A robot's column must turn a half turn either way and then meet a hard stop. A fixed stop would take away part of that range, so a loose piece is pushed aside by the column until it meets a buffer.

- Datum: midway between two fixed 25 mm shoulder screws, 120 mm apart along y. x points to the column's axis, which is at x = 392.
- The piece slides along y on a flat pad, with 25.5 mm of height under the screw heads.
- A lug on the column, 44 mm wide, sweeps past at x = 126 to 156.
- Buffers of 63 mm diameter stand at x = 94, with their faces at y = ±75. They give by 8 mm under 31 kN, and by up to 16 mm.
- The piece must travel 50 mm each way before it meets a buffer.
- The lug pushes with 31 kN at the drive's peak.
- It works without a cover, in chips and coolant mist. Twenty a year.

I need a nose that the lug can push and a body that the two screws can guide. The nose is 50 mm wide, so its flanks meet the buffers after exactly 50 mm, and it reaches to x = 156 for the lug's full depth.

The buffer pushes back 47 mm nearer the screws than the lug does. That couple bends the nose: 31,000 × 47 / (25 × 50² / 6) = 140 MPa, and I estimate about twice that in the R10 corner at its root. With the buffer squeezed home it doubles again. Mild steel would yield, so I take 450 HB wear plate, good for about 1,100 MPa, which also stands the rubbing.

The body is 330 × 90 mm with a slot of 25.6 × 281 mm. The slot allows 68 mm of travel, so the 66 mm to a fully squeezed buffer are used up before the screws are hit. The plate is 25 mm thick and slides with 0.5 mm of play. It is laser-cut and zinc-flake coated. As rolled, such plate can be about 1 mm too thick and would jam under the screw heads, so both faces must be ground flat, to 25 mm at most, before it is coated.

CAD program (build123d, mm):

```python
"""Stop dog."""

import functools
from build123d import *

def grid(us, vs):
    return [(u, v) for u in us for v in vs]


def row(count, pitch, middle=0):
    return [middle + pitch * (k - (count - 1) / 2) for k in range(count)]


SIDES = {"+X": (1, 0, 0), "-X": (-1, 0, 0), "+Y": (0, 1, 0), "-Y": (0, -1, 0), "+Z": (0, 0, 1), "-Z": (0, 0, -1)}
LEAD_IN, DRILL_POINT = 0.8, 0.3
POCKET_CORNER = 12
S_LUG_FROM = 236
DOG_X = -392
DOG_FRONT = 52
DOG_BACK = 38
DOG_LENGTH = 330
DOG_THICKNESS = 25
DOG_NOSE = 50
DOG_TRAVEL = 50
DOG_PINS = grid([DOG_X], row(2, 120))
DOG_PIN_D = 25
S_BUFFER_STROKE = 16
DOWN = (Align.CENTER, Align.CENTER, Align.MAX)


def point(side, level, at=(0, 0)):
    u, v = at
    return Vector({"X": (level, u, v), "Y": (u, level, v), "Z": (u, v, level)}[side[1]])


def facing(side, level=0, at=(0, 0)):
    """A place on a face whose z points out to that side."""
    return Plane(point(side, level, at), x_dir=(0, 1, 0) if side[1] == "X" else (1, 0, 0), z_dir=SIDES[side]).location


def outline(points, plane=Plane.XY):
    """A closed sketch through points; a third number rounds that corner or, if negative, chamfers it."""
    with BuildSketch(plane) as sketch:
        corners = [p[:2] for p in points]
        turning = sum(a[0] * b[1] - a[1] * b[0] for a, b in zip(corners, corners[1:] + corners[:1]))
        Polygon(*(corners if turning > 0 else corners[::-1]), align=None)
        for u, v, size in (p for p in points if len(p) > 2):
            corner = sketch.vertices().sort_by_distance((u, v))[0]
            if size > 0:
                fillet(corner, size)
            else:
                chamfer(corner, -size)
    return sketch.sketch


def oblong(length, width, corner, at=(0, 0)):
    return [(at[0] + u * length / 2, at[1] + v * width / 2, *[corner] * bool(corner)) for u, v in ((-1, -1), (1, -1), (1, 1), (-1, 1))]


def profile(points, at=Location()):
    """Half the section of a round piece, as (radius, height)."""
    return outline(points, Plane(at * Plane.XZ.location))


def turned(points, at=Location(), mode=Mode.ADD):
    """Adds a round body about the z of a place."""
    revolve(profile(points, at), Axis(Plane(at).origin, Plane(at).z_dir), mode=mode)


def rod(d, z0, z1, mode=Mode.ADD):
    """Adds a cylinder between two heights, at the current places."""
    add(Solid.make_cylinder(d / 2, abs(z1 - z0), Plane.XY.offset(min(z0, z1))), mode=mode)


def bore(d, z0, z1, spots=((0, 0),)):
    with Locations(*spots):
        rod(d, z0, z1, Mode.SUBTRACT)


def machine(cuts):
    """Takes the machined features off the piece that is being built."""
    for cut in cuts:
        depth = abs(cut.top - cut.floor)
        with BuildPart(mode=Mode.PRIVATE) as tool:
            if cut.kind == "face":
                Box(*cut.d, depth, align=DOWN)
            elif cut.kind == "pocket":
                extrude(outline(oblong(*cut.d, POCKET_CORNER)), -depth)
            elif cut.kind == "seat":
                r = cut.d / 2
                turned([(0, 1), (r + LEAD_IN + 1, 1), (r, -LEAD_IN), (r, -depth), (0, -depth)])
            elif cut.kind == "spigot":
                r = cut.cored / 2
                turned([(r - LEAD_IN - 1, 1), (cut.d / 2, 1), (cut.d / 2, -depth), (r, -depth), (r, -LEAD_IN)])
            elif cut.pointed:
                turned([(0, 0), (cut.d / 2, 0), (cut.d / 2, -depth), (0, -depth - DRILL_POINT * cut.d)])
            else:
                rod(cut.d, -depth, 0)
            if cut.kind == "tap":
                rod(cut.tap_drill, -depth - 3 * cut.pitch, 0)
        with Locations(*[facing(cut.side, cut.top, at) for at in cut.spots]):
            add(tool.part, mode=Mode.SUBTRACT)


def plate(points, thickness, holes=(), windows=(), cuts=()):
    """A flat piece on z = 0: its outline, round holes as (d, places), windows as outlines, and what is drilled afterwards."""
    with BuildPart() as piece:
        extrude(outline(points), thickness)
        for d, spots in holes:
            bore(d, 0, thickness, spots)
        for window in windows:
            extrude(outline(window), thickness, mode=Mode.SUBTRACT)
        machine(cuts)
    return piece.part


@functools.cache
def make_stop_dog():
    """Its nose points to the column's axis. The root sees 290 MPa at the drive's peak and 580 with the buffer squeezed home, of the plate's 1,100"""
    half = [(-DOG_BACK, -DOG_LENGTH / 2, 20), (DOG_FRONT, -DOG_LENGTH / 2, 20), (DOG_FRONT, -DOG_NOSE / 2, 10), (-DOG_X - S_LUG_FROM, -DOG_NOSE / 2, 4)]
    slot = oblong(DOG_PIN_D + 0.6, 2 * (DOG_PINS[1][1] + DOG_TRAVEL + S_BUFFER_STROKE + 2) + DOG_PIN_D, DOG_PIN_D / 2 - 0.5)
    return plate(half + [(x, -y, r) for x, y, r in half[::-1]], DOG_THICKNESS, windows=[slot])


result = make_stop_dog()
```
